When the breaker closes, its main shaft must push a locking pin down so that the truck can't be racked. Design the lever that does it. One condition matters most: a pin that has jammed must never hold the shaft back from opening.

Datum is the shaft's axis, breaker open. The shaft is 25 in diameter with an 8 mm cross hole for a spring pin, upright in this position. The locking pin is vertical, 14 across, 35 behind the axis, with its top 13.25 below it. It has to go down 12 while the shaft turns 20.6°. A spring of 8 to 15 N lifts it. Along the shaft there are 15 mm on either side of the pin's centre.

If someone closes between positions, the pin is blocked after 2 mm and the drive pulls about 1,300 N at a 68 mm arm. 1,200 a year.

Only a lever that touches the pin from above, with no joint, meets the main condition: on opening it simply lifts away, and the spring brings the pin after it.

The arm is 36 long, points 10° below the horizontal and ends in a 7 mm radius. That puts its lowest point 13.25 below the axis, and 20.6° of turn lowers it by 12.1. The contact stays on the pin's top throughout.

With the pin blocked, the tip sees about 1,300 × 68 / 35 = 2,530 N. The arm is 6 thick and about 19 deep where it leaves the hub, so 16 mm of lever gives 40,500 / 361 = 112 MPa. The hub is 40 across and 24 long, bored 25.04 and drilled 8 for the spring pin. I have it investment-cast in steel, with rounded roots at the hub, and cut only the bore and the pin hole.

The part in FreeCAD (millimetres):

```python
"""Interlock lever. Its tip only presses on the locking pin, so a pin that has jammed can't hold the shaft back from opening.

The shaft's axis is z, y points up and the pin lies toward -x."""

import math

import FreeCAD as App
import Part
from FreeCAD import Vector

GUIDE_Y = 133
SHAFT = (168, 170)
SHAFT_D = 25
HUB_D = 40
HUB_L = 24
HUB_BORE = SHAFT_D + 0.04
HUB_PIN_D = 8
THIN_LEVER_T = 6


def polar(centre, radius, angle):
    return centre + Vector(radius * math.cos(math.radians(angle)), radius * math.sin(math.radians(angle)), 0)


def arm(hub_r, tip_r, length, angle, t):
    """A lever's arm: hub and tip circles with their tangents."""
    centre = Vector(0, 0, -t / 2)
    tip, flank = polar(centre, length, angle), math.degrees(math.acos((hub_r - tip_r) / length))
    hub_arc = [polar(centre, hub_r, angle + a) for a in (flank, 180, -flank)]
    tip_arc = [polar(tip, tip_r, angle + a) for a in (-flank, 0, flank)]
    wire = Part.Wire([
        Part.Arc(*hub_arc).toShape(),
        Part.LineSegment(hub_arc[2], tip_arc[0]).toShape(),
        Part.Arc(*tip_arc).toShape(),
        Part.LineSegment(tip_arc[2], hub_arc[0]).toShape(),
    ])
    return Part.Face(wire).extrude(Vector(0, 0, t))


LOCK_ARM = (SHAFT[0] - GUIDE_Y + 1, 190, THIN_LEVER_T, 7)


def hub():
    cylinder = Part.makeCylinder(HUB_D / 2, HUB_L, Vector(0, 0, -HUB_L / 2))
    return cylinder.makeFillet(1, [e for e in cylinder.Edges if isinstance(e.Curve, Part.Circle)])


def blend_into_hub(lever):
    roots = [e for e in lever.Edges
             if all(abs(math.hypot(v.X, v.Y) - HUB_D / 2) < 0.01 and abs(v.Z) < HUB_L / 2 - 1.5 for v in e.Vertexes)]
    return lever.makeFillet(1.5, roots)


def bore_and_pin(casting):
    bore = Part.makeCylinder(HUB_BORE / 2, 2 * HUB_L, Vector(0, 0, -HUB_L))
    pin = Part.makeCylinder(HUB_PIN_D / 2, 2 * HUB_D, Vector(0, -HUB_D, 0), Vector(0, 1, 0))
    return casting.cut(bore).cut(pin)


length, angle, t, tip_r = LOCK_ARM
casting = blend_into_hub(hub().fuse(arm(13, tip_r, length, angle, t)).removeSplitter())

result = bore_and_pin(casting)
Part.show(result)
```
